We need a sliding jaw for a cassette gripper: two per machine, 200 a year. It carries a separate lip, 34 mm wide, that holds the cassette's flange.

Heights are from the trough's floor, lengths from the gripper's middle with the jaw open.

- Trough: anodised aluminium, 20 mm wide, lid at 18 mm, ending at 102 mm. Beyond it, pass between heights 2 and 8 mm, under a motor.
- Slot through the floor: 104 to 122 mm, 22 mm wide. Its ends stop the 12 mm inward travel.
- Brass nut: axis 13 mm up, knurl 7.1 mm, from 87 to 99 mm; then a flange 9 mm across.
- Lip: seats at 122 mm; two 3.4 mm holes, 8 mm apart, 5.5 mm below the floor.

The cassette's flange can rise to 10.5 mm below the floor. It loads each lip with 20 N downward at 120 mm, and resists closing with up to 50 N, 25 mm below the floor. Wafers hang underneath: no grease.

Guide, arm and finger are one piece, milled from PEEK, which slides dry on anodised aluminium with little wear.

The guide is 19.9 x 17.9 mm, 0.1 mm under the trough each way, and 30 mm long. Tilting within that play, it lets the load 21 mm ahead of it sink only 0.1 x 21 / 30 = 0.07 mm.

The arm is 5 mm thick and clears the trough's edge and the motor by 0.5 mm each. Closing against 50 N bends it most: 50 x 30 / (19.9 x 5² / 6) = 18 MPa, low for PEEK.

An 18 mm slot less 12 mm of travel leaves a 6 mm finger. It ends 9 mm below the floor, 1.5 mm above the highest cassette flange. The lip is too wide for the slot, so it goes on from below, into two M3 threads through the finger.

The nut is pressed into a 7 mm bore from the outer end. Its flange bears on the guide there, so closing doesn't rely on the press fit.

The part in OpenSCAD (millimetres):

```openscad
// Jaw, open. Its origin lies 125 mm from the gripper's middle and 25 mm below the trough's floor; the guide and the nut lie toward -x, as the middle does.

$fn = 96;
eps = 0.01;

GRIPPER_Z = [874, 894];
CHANNEL_W = 20;
CHANNEL_Z = 876;
JAW_GAP = 250;
JAW_T = 6;
JAW_TIP_Z = 851;
JAW_NUT_L = 12;
JAW_PLAY = 0.1;
JAW_GUIDE_L = 30;
JAW_ARM_Z = [878.5, 883.5];
FINGER_X = [-3 - JAW_T, -3];
FINGER_W = 15;
FINGER_Z = 867;
TIP_SCREW_Z = 19.5;
JAW_SCREW_Z = 889;
JAW_NUT_AT = 93;
JAW_NUT_D = 7;

TIP_HOLES = [for (y = [-4, 4]) [y, TIP_SCREW_Z]];

floor_z = CHANNEL_Z - JAW_TIP_Z;
top = GRIPPER_Z[1] - JAW_PLAY - JAW_TIP_Z;
axis = JAW_SCREW_Z - JAW_TIP_Z;
under = JAW_ARM_Z[0] - JAW_TIP_Z;
over = JAW_ARM_Z[1] - JAW_TIP_Z;
end = FINGER_Z - JAW_TIP_Z;
front = JAW_NUT_AT + (JAW_NUT_L - JAW_GAP) / 2;
back = front - JAW_GUIDE_L;

// A cutter along x through the span, centred on (y, z).
module bore(span, d, centre) {
    translate([span[0] - eps, centre[0], centre[1]])
        rotate([0, 90, 0])
            cylinder(d = d, h = span[1] - span[0] + 2 * eps);
}

module jaw() {
    difference() {
        union() {
            // guide and arm
            rotate([90, 0, 0])
                linear_extrude(CHANNEL_W - JAW_PLAY, center = true)
                    polygon([
                        [back, floor_z], [front, floor_z], [front, under], [FINGER_X[1], under],
                        [FINGER_X[1], over], [front, over], [front, top], [back, top]
                    ]);
            // finger, sunk into the arm
            translate([FINGER_X[0], -FINGER_W / 2, end])
                cube([JAW_T, FINGER_W, under - end + eps]);
        }
        bore([back, front], JAW_NUT_D, [0, axis]);
        for (hole = TIP_HOLES)
            bore(FINGER_X, 3, hole);  // M3
    }
}

jaw();
```
